Two people lift a 23 kg ceiling unit overhead, one at each end, in gloves. For a moment one of them may hold all of it, so design the grip for 250 N straight up.

It stands on a flat steel top with two 6.6 mm holes, 117 mm apart. The sheet stack there is 3 mm thick, and nuts are held from below. Bolts go in from above and must not catch a glove or a cable.

The highest thing nearby is a guard 45 mm above the same surface; stay below it. Room air, 5 to 40 °C, nothing that sheds or rusts. The unit is sold at a tight price, and we need 6,000 grips a year.

At 6,000 a year a mould pays, and one moulding gives a rounded grip that cannot rust. Glass-filled nylon, PA6-GF30, has the stiffness.

The handle is a bridge 138 mm long, 23 mm wide and 38 mm high, below the 45 mm guard. Its opening, 99 mm wide at the base and 26 mm high, takes four fingers in thin gloves. The grip's upper edges are rounded by 4 mm. Those underneath are where the fingers carry the load, and square edges on walls 3 mm thick can cut into a glove, so both lower edges of each side wall are rounded by 1 mm; the outer rounding runs on down the legs. The cross ribs stop 1.5 mm short of the walls' lower edges, clear of the rounding.

A solid grip would sink and cool slowly, so it is cored from below to walls of about 3 mm, with thin cross ribs. Loaded at mid-span with free ends, 250 × 117 / 4 = 7,300 N·mm on about 180 mm³ gives 40 MPa, well under the 100 MPa or so of moist nylon.

Each foot has a sleeve for an M6 bolt. The bolt head sits in a well, 12 mm above the base, out of a glove's way. The sides are drafted, and a core forms the opening, pockets and holes.

CAD program (build123d, mm):

```python
"""Handle."""

from build123d import *

M6_HOLE = 6.6
HANDLE_L = 138
HANDLE_W = 23
HANDLE_H = 38
HANDLE_PITCH = 117
GRIP_L, GRIP_H, GRIP_RIBS, HANDLE_WALL, HANDLE_SEAT, HANDLE_LIP, HANDLE_WELL = 99, 26, 24, 3, 12, 22, (12.5, 16)
SHUT_OFF = 4
LOW = (Align.CENTER, Align.CENTER, Align.MIN)


def edges_at(builder, z):
    return builder.edges().filter_by(lambda e: all(abs((e @ k).Z - z) < 0.01 for k in (0, 0.5, 1)))


def arch(length=GRIP_L, height=GRIP_H, slope=90 - SHUT_OFF, radius=3):
    """A handle's outline, or the opening under its grip."""
    with BuildSketch() as outline:
        Trapezoid(length, height, slope, align=(Align.CENTER, Align.MIN))
        fillet(outline.vertices().group_by(Axis.Y)[-1], radius)
    return outline.sketch


with BuildPart() as handle:
    with BuildSketch():
        Rectangle(2 * HANDLE_L, HANDLE_W)
    extrude(amount=HANDLE_H, taper=1)
    with BuildSketch(Plane.XZ):
        add(arch(HANDLE_L, HANDLE_H, 84, 20))
    extrude(amount=HANDLE_W, both=True, mode=Mode.INTERSECT)
    fillet(handle.edges().filter_by(lambda e: abs(e.center().Y) > 1 and e.center().Z > 1), 4)
    with BuildSketch(Plane.XZ):
        add(arch())
    extrude(amount=HANDLE_W, both=True, mode=Mode.SUBTRACT)
    with BuildSketch(Plane.XY.offset(GRIP_H - 5)), GridLocations(GRIP_RIBS, 0, 4, 1):  # cored between ribs
        RectangleRounded(GRIP_RIBS - 1.7, HANDLE_WELL[1], 2)
    extrude(amount=HANDLE_H - GRIP_H + 5 - HANDLE_WALL, taper=0.6, mode=Mode.SUBTRACT)
    fillet(edges_at(handle, HANDLE_H - HANDLE_WALL), HANDLE_WALL / 2)
    with BuildSketch(Plane.XY.offset(GRIP_H - 5)):  # the ribs stop 1.5 short of the walls' lower edges
        Rectangle(3 * GRIP_RIBS, HANDLE_WELL[1])
    extrude(amount=5 + 1.5, taper=0.6, mode=Mode.SUBTRACT)
    fillet(edges_at(handle, GRIP_H).sort_by(SortBy.LENGTH)[-4:], 1)  # both lower edges of each side wall, for the fingers
    with BuildSketch(), GridLocations(HANDLE_PITCH, 0, 2, 1):  # each foot is cored round a bolt sleeve
        RectangleRounded(14, 17, 2)
    extrude(amount=HANDLE_SEAT - HANDLE_WALL, taper=1, mode=Mode.SUBTRACT)
    with BuildSketch(Plane.XY.offset(HANDLE_SEAT)), GridLocations(HANDLE_PITCH, 0, 2, 1):  # wells for the bolt heads
        RectangleRounded(*HANDLE_WELL, 4)
    extrude(amount=HANDLE_H, taper=-0.6, mode=Mode.SUBTRACT)
    with BuildSketch(Plane.XY.offset(HANDLE_LIP)), GridLocations(HANDLE_L, 0, 2, 1):  # their outer lips end on a land
        Rectangle(HANDLE_L - HANDLE_PITCH, HANDLE_WELL[0])
    extrude(amount=HANDLE_H, taper=-3, mode=Mode.SUBTRACT)
    with GridLocations(HANDLE_PITCH, 0, 2, 1):
        Cone(5.3, 5.5, HANDLE_SEAT, align=LOW)
        Cone(M6_HOLE / 2 + 0.15, M6_HOLE / 2, HANDLE_SEAT, align=LOW, mode=Mode.SUBTRACT)
    fillet(edges_at(handle, HANDLE_SEAT - HANDLE_WALL), 0.6)

result = handle.part
```
